A servo motor drives a hollow gear through a toothed belt inside a robot's elbow. This part holds the motor and lets the belt be tightened.

The gear's axis is the datum. The motor's axis lies parallel, 75.7 below. The motor has an 80 square flange, a pilot of 70 standing 3 high, and four holes for M6 on a circle of 90; it is 135 long and weighs 2.9 kg.

The housing offers two flat ledges in one plane, with M5 threads at 46 to either side, at heights −7 and +13. The motor comes from the side away from the ledges, and its shaft points past them. The belt's middle runs 25.5 from the motor's face and pulls with up to 300 N.

A cable tube 34 across runs along the gear's axis and passes right through this plane. Under the motor's rear half, a wall of the housing reaches up to 119 below that axis; toward the ledges it falls well away. The belt needs about 3 mm of adjustment. It is dry in there. 300 a year.

Motor, ledges and belt pull all lie near one plane, so a flat plate does it. It is laser-cut from 8 mm S235, then bored, slotted and tapped.

Eight millimetres gives the M6 screws eight turns of thread, so no nuts have to be held inside the housing. The 70 pilot is bored to fit, which centres the motor.

Two arms reach up to the ledges on either side of the cable tube. The gap between them is 60 wide, and its floor lies 6.7 below the tube; with the plate pushed up by its full travel, 2.7 is left.

Four upright slots, 5.5 wide, allow 4 either way. Downward, the motor's body meets the housing after 3.3, which is still more than the belt needs.

The belt's 300 N acts 21.5 from the plate's middle, which gives 6.5 N m, and the overhanging motor adds about 2. Across both arms, less their slots, that is about 22 MPa.

CAD program (FreeCAD, mm):

```python
"""J4 motor plate. The origin lies on the motor's axis, 75.7 below the gear's; y points up, and z runs from the ledges' plane to the motor's face."""

import math
import FreeCAD as App
import Part
from FreeCAD import Vector

ELBOW_RISE = 220  # height of the gear's axis in the housing, measured as in J4_PLATE_BOLTS
LEAD_IN = 0.6
CLEAR = {5: 5.5}


def polar(radius, angle):
    return radius * math.cos(math.radians(angle)), radius * math.sin(math.radians(angle))


def bolt_circle(d, count, start=0):
    return [polar(d / 2, start + 360 * k / count) for k in range(count)]


def outline(corners):
    """A face within corners (x, y, radius)."""
    points, edges, last, first = [Vector(x, y, 0) for x, y, radius in corners], [], None, None
    for k, (x, y, radius) in enumerate(corners):
        tip = points[k]
        back = (points[k - 1] - tip).normalize()
        ahead = (points[(k + 1) % len(points)] - tip).normalize()
        half = back.getAngle(ahead) / 2
        start = tip + back * (radius / math.tan(half))
        stop = tip + ahead * (radius / math.tan(half))
        middle = tip + (back + ahead).normalize() * (radius / math.sin(half) - radius)
        if last is None:
            first = start
        elif (start - last).Length > 1e-6:
            edges.append(Part.makeLine(last, start))
        edges.append(Part.Arc(start, middle, stop).toShape())
        last = stop
    if (first - last).Length > 1e-6:
        edges.append(Part.makeLine(last, first))
    return Part.Face(Part.Wire(edges))


SERVO_750_PILOT = 70
SERVO_750_CIRCLE = 90
SERVO_750_SCREW = 6
J4_CENTRES = 75.7

PLATE_THICK = 8
J4_PLATE_BOLTS = [(46, 213), (46, 233), (-46, 213), (-46, 233)]
SLOT_TRAVEL = 4
J4_MOTOR_Z = ELBOW_RISE - J4_CENTRES
J4_PLATE = [(-42, -41, 10), (42, -41, 10), (42, 46, 9), (54, 58, 9), (54, 100, 9), (30, 100, 5), (30, 52, 14), (-30, 52, 14), (-30, 100, 5), (-54, 100, 9), (-54, 58, 9), (-42, 46, 9)]
J4_SLOTS = [(x, z - J4_MOTOR_Z) for x, z in J4_PLATE_BOLTS]


def slot(x, y, thick):
    r = CLEAR[5] / 2
    reach = SLOT_TRAVEL + r
    face = outline([(x - r, y - reach, r), (x + r, y - reach, r), (x + r, y + reach, r), (x - r, y + reach, r)])
    return face.translated(Vector(0, 0, -1)).extrude(Vector(0, 0, thick + 2))


# Motor pilot, with a lead-in at its mouth
pilot = Part.makeCylinder(SERVO_750_PILOT / 2, PLATE_THICK + 2, Vector(0, 0, -1))
lead_in = Part.makeCone(SERVO_750_PILOT / 2 - LEAD_IN, SERVO_750_PILOT / 2 + 2 * LEAD_IN, 3 * LEAD_IN, Vector(0, 0, PLATE_THICK - 2 * LEAD_IN))

slots = [slot(x, y, PLATE_THICK) for x, y in J4_SLOTS]
motor_threads = [Part.makeCylinder(SERVO_750_SCREW / 2, PLATE_THICK + 2, Vector(x, y, -1)) for x, y in bolt_circle(SERVO_750_CIRCLE, 4, 45)]

plate = outline(J4_PLATE).extrude(Vector(0, 0, PLATE_THICK))
for cutter in [pilot, lead_in, *slots, *motor_threads]:
    plate = plate.cut(cutter)

result = plate
Part.show(result)
```
